- Presses a holding pawl into a blade's ratchet teeth. It is also the soft stop at which the tool's handle comes to rest.
- Datum: the pawl's pivot axis, y toward the hook, x toward the blade bolt's side.
- Round the axis: a sleeve 8 mm outside. Room along it: 12.6 mm, between the pawl's cheeks.
- Fixed end: the −x side of a post at (1.8, 19.5), about 4.5 mm across there.
- Moving end: a 3 mm hole in the pawl's cheek at (11.6, −4.4), parallel to the axis.
- Torque on the seated pawl: 1.1 Nm or more. A handle let go arrives with about 70 mJ and must stop before it has turned the pawl 5.5°.
- The user turns the pawl 11° to free the blade; 2.2 Nm at most there.
- Open to some dirt. 40,000 a year.

The spring must be stiff in little room, so the wire is thick: 2.5 mm spring steel, 2.9 turns on an 11.2 mm mean diameter. The coil is 10 mm long, within the 12.6 mm between the cheeks, and its 8.7 mm bore clears the sleeve.

With its legs counted in, it gives about 61 Nmm per degree. Wound 21° past its seat, it presses with 1.3 Nm. Turning the pawl 5.5° takes about 1.45 Nm × 0.096 = 140 mJ, twice what the handle brings. At 11° the torque is 1.95 Nm and the wire's nominal bending stress 1,950 × 32 / (π × 2.5³) = 1,270 MPa. That is 67% of the 1,900 MPa that 2.5 mm wire of class SH (EN 10270-1) has at least, and within the usual 70%. Class SM, with 1,690 MPa, is too weak, so the order must name SH.

One leg is straight, 21 mm long, and leans on the post. The other is short and bends into a hook along the axis, which enters the cheek's hole and needs no fastener. The spring is wound on a former and stress relieved. The program draws it in place on the seated pawl, with the 21° already in it. Its free form must have 21° less wrap: 1,038°, on a mean diameter of 11.4 mm. Wound to the drawn shape, it would not press on the seated pawl at all.

The part in FreeCAD (millimetres):

```python
"""Holding pawl spring, drawn as wound in place on the seated pawl, not in its free form.

Z is the pivot axis. To bring the spring to the brief's x and y, turn it 180° about X, then 22.5° about Z.
"""

import FreeCAD as App
import Part
from FreeCAD import Vector
from math import cos, radians, sin


def polar(r, angle):
    return r * cos(radians(angle)), r * sin(radians(angle))


HOLD_SPRING = (2.5, 5.6, 2.55, 21, 1059, 7.9, (3.2, 2, 0), 21)  # also the handle's rest: it checks a handle that is let go


def spring_path(spring):
    """A torsion spring's middle line. The first leg runs along +Y onto the coil; the second ends in a hook along +Z."""
    _, r, lead, first, wrap, second, hook, _ = spring
    bend, length, _ = hook
    # makeHelix approximates to a fixed tolerance, so a large helix scaled down is a finer one
    helix = Part.makeHelix(10 * lead, 10 * lead * wrap / 360, 10 * r).Edges[0].Curve
    helix.scale(Vector(0, 0, 0), 0.1)
    coil = helix.toShape()
    end = coil.valueAt(coil.LastParameter)
    along = Vector(*polar(1, wrap + 90), 0)
    bend_start = end + along * second
    bend_middle = bend_start + along * (bend * sin(radians(45))) + Vector(0, 0, bend * (1 - cos(radians(45))))
    bend_end = end + along * (second + bend) + Vector(0, 0, bend)
    top = bend_end + Vector(0, 0, length)
    return Part.Wire(
        [
            Part.LineSegment(Vector(r, -first, 0), Vector(r, 0, 0)).toShape(),
            coil,
            Part.LineSegment(end, bend_start).toShape(),
            Part.Arc(bend_start, bend_middle, bend_end).toShape(),
            Part.LineSegment(bend_end, top).toShape(),
        ]
    )


spring = HOLD_SPRING

path = spring_path(spring)
profile = Part.Wire([Part.makeCircle(spring[0] / 2, Vector(spring[1], -spring[3], 0), Vector(0, 1, 0))])
result = path.makePipeShell([profile], True, False)
Part.show(result)
```
